On a small lathe this part holds up to four turning tools with 12 mm square shanks and turns to bring each to the work, in four repeatable places. It stands on a flat seat 62 mm wide, round a 12 mm stud whose M10 nut clamps it down, and the top of a shank must lie 24 mm above that seat; in the seat a sprung 5 mm pin, 24 mm from the stud's axis, rises up to 2 mm to locate it. The cut presses down on the tool with 1000 N among hot chips, and tools are changed many times a day; 1,500 a year.

Centre height comes first: a 12 mm lower flange plus a 12 mm shank makes the 24 mm, so tools need no packing. The block is 62 mm square to match its seat and 46 mm high. All round it runs a slot 22 mm high and 12.5 mm deep, which takes a shank on each side and leaves a 37 mm square core round the stud.

The upper flange is also 12 mm thick, enough for full M8 threads. Eight screws stand 25 mm out, at the corners and the middles of the sides. Each corner screw can serve either of two sides, so a shank along a full side gets three, and with four tools fitted each gets two.

Underneath are four notches for the pin, 2 mm deep. One end of each is a wall, which holds the post against the cut. The other is a ramp, so the post turns on the other way without lifting.

It is milled from C45 and blackened. Softer metal would bruise under the tools and strip its threads.

The model, in build123d:

```python
"""Tool post."""

from math import atan2, cos, degrees, dist, radians, sin
from build123d import *

RIGHT = (1, 0, 0)
REAR = (0, 1, 0)
UP = (0, 0, 1)


def at(x=0, y=0, z=0, way=UP, turn=0):
    """A place whose own z points the given way."""
    return Location(Plane((x, y, z), x_dir=REAR if way[0] else RIGHT, z_dir=way)) * Rot(Z=turn)


def polar(r, angle, centre=(0, 0)):
    return centre[0] + r * cos(radians(angle)), centre[1] + r * sin(radians(angle))


def bearing_to(a, b):
    return degrees(atan2(b[1] - a[1], b[0] - a[0]))


def sunk(places, depth):
    return [place * Pos(Z=-depth) for place in places]


POST_W = 62
POST_H = 46
POST_FLANGE = 12
POST_DETENT = 24
TOOL_SCREWS = [at(x, y, POST_FLANGE + 12) for x in (-25, 0, 25) for y in (-25, 0, 25) if x or y]
INDEX_LIFT = 2
NOTCH_W = 6
NOTCH = [polar(POST_DETENT, a) for a in (-1, -20)]
POST_CORE = 37
CUT = Mode.SUBTRACT
BELOW, ABOVE = (Align.CENTER, Align.CENTER, Align.MAX), (Align.CENTER, Align.CENTER, Align.MIN)


def outline(*points):
    """A closed outline; a third number rounds that corner."""
    with BuildSketch() as sketch:
        Polygon(*(p[:2] for p in points), align=None)
        for u, v, r in (p for p in points if len(p) == 3):
            fillet(sketch.vertices().sort_by_distance((u, v, 0))[0], r)
    return sketch.sketch


def along_y(sketch, y0, y1, mode=Mode.ADD):
    """Extrudes a sketch drawn in x, z."""
    extrude(Plane.XZ.offset(-y0) * sketch, y1 - y0, dir=REAR, mode=mode)


def block(x0, x1, y0, y1, z0, z1, mode=Mode.ADD):
    with Locations((x0, y0, z0)):
        Box(x1 - x0, y1 - y0, z1 - z0, align=Align.MIN, mode=mode)


def bosses(places, d, height, mode=Mode.ADD):
    with Locations(*places):
        Cylinder(d / 2, height, align=ABOVE, mode=mode)


def holes(places, d, depth):
    with Locations(*places):
        Cylinder(d / 2, depth, align=BELOW, mode=CUT)


def index_notch():
    """Its wall holds the post against the cut; its ramp lets it turn the other way."""
    deep, shallow = NOTCH
    run = dist(deep, shallow)
    with BuildPart() as p:
        bosses([at()], NOTCH_W, INDEX_LIFT)
        with BuildSketch(Plane.XY.offset(INDEX_LIFT)):
            Circle(NOTCH_W / 2)
        extrude(amount=dist((0, INDEX_LIFT), (run, 0)), dir=Vector(run, 0, -INDEX_LIFT).normalized())
        along_y(outline((0, 0), (run, 0), (0, INDEX_LIFT)), -NOTCH_W / 2, NOTCH_W / 2)
    return at(*deep, turn=bearing_to(deep, shallow)) * p.part


half = POST_W / 2
with BuildPart() as p:
    for z in (0, POST_H - POST_FLANGE):
        block(-half, half, -half, half, z, z + POST_FLANGE)
    chamfer(p.edges().filter_by(Axis.Z), 1)
    Box(POST_CORE, POST_CORE, POST_H, align=ABOVE)  # a 12 x 12 shank on the lower flange is at centre height
    holes([at(z=POST_H)], 12, POST_H)
    holes(sunk(TOOL_SCREWS, -25), 8, 25)
    with PolarLocations(0, 4):
        add(index_notch(), mode=CUT)

result = p.part
```
